This upright box steadies a flat cardboard robot figure on an indoor desk and houses its wiring; one is needed a year. Measure from the desk under the middle of its front face, x right, y back, z up. Four ribs enter the front with tabs of 30 × 2 mm, upright at x ±50, z 140 and level at x ±33, z 336, and figure and box must both settle on the desk while the glue is wet. A board stack 57 mm wide, centred on x -4, pushes plugs and leads through the front between z 120 and 275. A 4.5 mm lead climbs the front at x -8 and is tied at z 100. A 2 mm back wall, 130 × 345 mm, starts at y 163 and has notches 40.4 mm wide at top and bottom. A rocker needing a 19.4 × 13.2 mm cut-out sits in the roof at y 147 and is pressed with 11 N; a separate plate stiffens the roof there. The box should add little to a robot limited to 500 g.

Low mass points to thin card, so the box is one laser-cut blank of 0.6 mm card, folded with a 0.6 mm inside radius. Floor and roof each end in two pointed flaps, which reach 58 mm along the sides and are glued there.

Thin card alone would not stay square. Two 10 mm lips at the rear give the back wall its glue area, and 40 mm tongues on floor and roof locate it in its notches with 0.4 mm of play.

The rib slots are 31 × 3 mm, 1 mm larger than the tabs each way, so the figure's feet and the box can both touch the desk before the glue sets. A 60 × 165 mm window from z 115 to 280 leaves 1.5 mm on each side of the boards. Its 6 mm corner radii avoid sharp starts for a tear. Two slots of 1.5 × 3 mm take the cable tie.

The part in build123d (millimetres):

```python
"""Carton. One folded blank: the front, four walls, four pointed flaps that are glued on the sides, and two lips for the back wall."""

from build123d import *

BOARD = 2  # painted card of the figure and its frames
CARD = 0.6  # folding card of the carton, thickness
RIB_TAB = 30
RIB_PLAY = 1  # in the carton's slots, so that feet and carton settle on the desk while the glue is wet
RIB_SEATS, HEAD_RIB_SEATS = [(-50, 140, 90), (50, 140, 90)], [(-33, 336, 0), (33, 336, 0)]
CARTON_WIDTH, STAND_DEPTH, CARTON_HEIGHT = 130, 165, 345
CARTON_DEPTH = STAND_DEPTH - BOARD  # up to the back wall
FOLD = CARD  # inside radius of every fold
CORNER = FOLD + CARD
FLAP_HEIGHT, FLAP_START = 58, 4
WINDOW_WIDTH, WINDOW_BOTTOM, WINDOW_TOP, WINDOW_R = 60, 115, 280, 6  # plugs and leads pass through it; the boards stand in front, and can be drawn out through it
LIP, TONGUE = 10, 40  # glue lips and locating tongues for the back wall
TIE_Z = 100
TIE_SLOT = (1.5, 3)
SWITCH_Y, SWITCH_CUTOUT = 147, (19.4, 13.2)  # KCD1 rocker in the roof, pressed toward the desk
PITCH = 2.54
UNO_X = -4
USB_SOCKET = (13.5, -4, 180)
USB_D = 4.5
USB_X = UNO_X + USB_SOCKET[1]


def seat(x, y, turn):
    return Location((x, y), turn)


def row(count, pitch=PITCH):
    return [((k - (count - 1) / 2) * pitch, 0) for k in range(count)]


def channel(width, depth):
    """Section of a panel on y = 0 with a wall folded up at each side."""
    with BuildSketch(mode=Mode.PRIVATE) as section:
        RectangleRounded(width, 2 * (depth + CORNER), CORNER, align=(Align.CENTER, Align.MIN))
        with Locations((0, CARD)):
            RectangleRounded(width - 2 * CARD, 2 * (depth + CORNER), FOLD, align=(Align.CENTER, Align.MIN), mode=Mode.SUBTRACT)
        with Locations((0, depth)):
            Rectangle(2 * width, 4 * (depth + CORNER), align=(Align.CENTER, Align.MIN), mode=Mode.SUBTRACT)
    return section.sketch


middle = Plane.XY.offset(CARTON_HEIGHT / 2)
with BuildPart() as carton:
    with BuildSketch(Plane.XZ.offset(-FLAP_START)):
        add(channel(CARTON_WIDTH + 2 * CARD, CORNER))
    extrude(amount=FLAP_START - CARTON_DEPTH)
    with BuildSketch(Plane.YZ.offset(CARTON_WIDTH / 2), Plane.YZ.offset(-CARTON_WIDTH / 2 - CARD)):
        Polygon((FLAP_START, CORNER), (CARTON_DEPTH, CORNER), ((FLAP_START + CARTON_DEPTH) / 2, FLAP_HEIGHT), align=None)
    extrude(amount=CARD)
    mirror(about=middle)
    with BuildSketch(middle):
        with Locations((0, CARTON_DEPTH / 2)):
            RectangleRounded(CARTON_WIDTH, CARTON_DEPTH, CORNER)
            RectangleRounded(CARTON_WIDTH - 2 * CARD, CARTON_DEPTH - 2 * CARD, FOLD, mode=Mode.SUBTRACT)
            Rectangle(CARTON_WIDTH - 2 * LIP, CARTON_DEPTH, align=(Align.CENTER, Align.MIN), mode=Mode.SUBTRACT)
    extrude(amount=CARTON_HEIGHT / 2 - CORNER, both=True)
    with BuildSketch(Plane(middle.origin, x_dir=(0, 0, -1), z_dir=(1, 0, 0))):
        add(channel(CARTON_HEIGHT, CARTON_DEPTH))
    extrude(amount=CARTON_WIDTH / 2 - CORNER, both=True)
    # window for the plugs, slots for the ribs and the cable tie
    with BuildSketch(Plane.XZ):
        with Locations((UNO_X, WINDOW_BOTTOM)):
            RectangleRounded(WINDOW_WIDTH, WINDOW_TOP - WINDOW_BOTTOM, WINDOW_R, align=(Align.CENTER, Align.MIN))
        with Locations(*[seat(*s) for s in RIB_SEATS + HEAD_RIB_SEATS]):
            Rectangle(RIB_TAB + RIB_PLAY, BOARD + RIB_PLAY)
        with Locations(*[(USB_X + x, TIE_Z) for x, _ in row(2, USB_D + TIE_SLOT[0])]):
            Rectangle(*TIE_SLOT)
    extrude(amount=-CARD, mode=Mode.SUBTRACT)
    # tongues of floor and roof, which locate the back wall
    with BuildSketch(Plane.XY, Plane.XY.offset(CARTON_HEIGHT - CARD)):
        with Locations((0, CARTON_DEPTH + BOARD / 2)):
            Rectangle(TONGUE, BOARD)
    extrude(amount=CARD)
    # cut-out for the switch
    with BuildSketch(Plane.XY.offset(CARTON_HEIGHT)):
        with Locations((0, SWITCH_Y)):
            Rectangle(*SWITCH_CUTOUT)
    extrude(amount=-CARD, mode=Mode.SUBTRACT)

result = carton.part
```
